A pruner's thumb lock needs a smooth track beside the pivot nut, and the nut's washer needs a seat that never turns. One thin part should do both. Datum: pivot axis; u runs along the lock's line of travel; heights are taken from the front of the hook, on which the part lies.

The pivot bolt has an 8.0 mm square, flats parallel to u, which ends at height 0.9 and must stay below the washer. The washer is 15 mm across. The lock pin's stem, 3.5 mm thick, travels from u = 14 to 21; the hook's own slot stops it. A spring washer of 10.5 mm rides round the stem and presses with about 12 N on your track, which must lie at height 1.5. A screw head of 7 mm diameter stands on the hook at u = 30.6, 1.8 mm to one side: keep clear. Rain and sap get in; the track is greased. 100,000 a year.

The two heights suggest sheet metal with a raised track. I stamp it from 1.2 mm DC01, which covers the end of the bolt's square by 0.3 mm, and emboss the track 0.3 mm to reach 1.5. The emboss has gentle 40° slopes so that the sheet doesn't tear. The spring washer then rubs only on this strip.

The outline is a keyhole: a 17 mm eye under the 15 mm washer, and an 11 mm arm that ends at u = 26.5, about 0.7 mm from the screw head. An 8.1 mm square hole keys the plate to the bolt.

The slot is 4.8 mm wide and runs from u = 11.6 to 23.4. That leaves about 0.65 mm around the stem, also at the ends of travel, so the plate never acts as the stop. It is pierced after embossing, which would otherwise distort it. Zinc plating handles the weather.

The part in CadQuery (millimetres):

```python
"""Guide plate."""

from math import radians, tan
import cadquery as cq

SQUARE = 8.1
SQUARE_R = 1
LOCKED = 14
LOCK_TRAVEL = 7
PLATE_EYE, PLATE_ARM, PLATE_SLOT, TRACK_W, TRACK_L = 17, 11, 4.8, 7.5, 8
PLATE_T, TRACK_H, TRACK_SLOPE = 1.2, 0.3, 40
TRACK_UNDER = TRACK_W - 2 * PLATE_T * tan(radians(TRACK_SLOPE / 2))
SLOT_MIDDLE = LOCKED + LOCK_TRAVEL / 2


def track(z, width):
    """The embossed track on which the wave washer rubs."""
    return (
        cq.Workplane("XY", origin=(SLOT_MIDDLE, 0, z))
        .slot2D(TRACK_L + width, width)
        .extrude(TRACK_H, taper=90 - TRACK_SLOPE)
    )


def plate_outline():
    arm_length = LOCKED + LOCK_TRAVEL
    arm = (
        cq.Workplane("XY", origin=(arm_length / 2, 0, 0))
        .slot2D(arm_length + PLATE_ARM, PLATE_ARM)
        .extrude(PLATE_T)
    )
    return (
        cq.Workplane("XY")
        .circle(PLATE_EYE / 2)
        .extrude(PLATE_T)
        .union(arm)
        .edges("|Z")
        .filter(lambda e: 1 < e.Center().x < PLATE_EYE / 2)
        .fillet(1)
    )


square_hole = (
    cq.Workplane("XY")
    .rect(SQUARE, SQUARE)
    .extrude(PLATE_T + TRACK_H)
    .edges("|Z")
    .fillet(SQUARE_R)
)
lock_slot = (
    cq.Workplane("XY", origin=(SLOT_MIDDLE, 0, 0))
    .slot2D(LOCK_TRAVEL + PLATE_SLOT, PLATE_SLOT)
    .extrude(PLATE_T + TRACK_H)
)

plate = (
    plate_outline()
    .union(track(PLATE_T, TRACK_W))
    .cut(track(0, TRACK_UNDER))
    .cut(square_hole)
    .cut(lock_slot)
)

result = plate
```
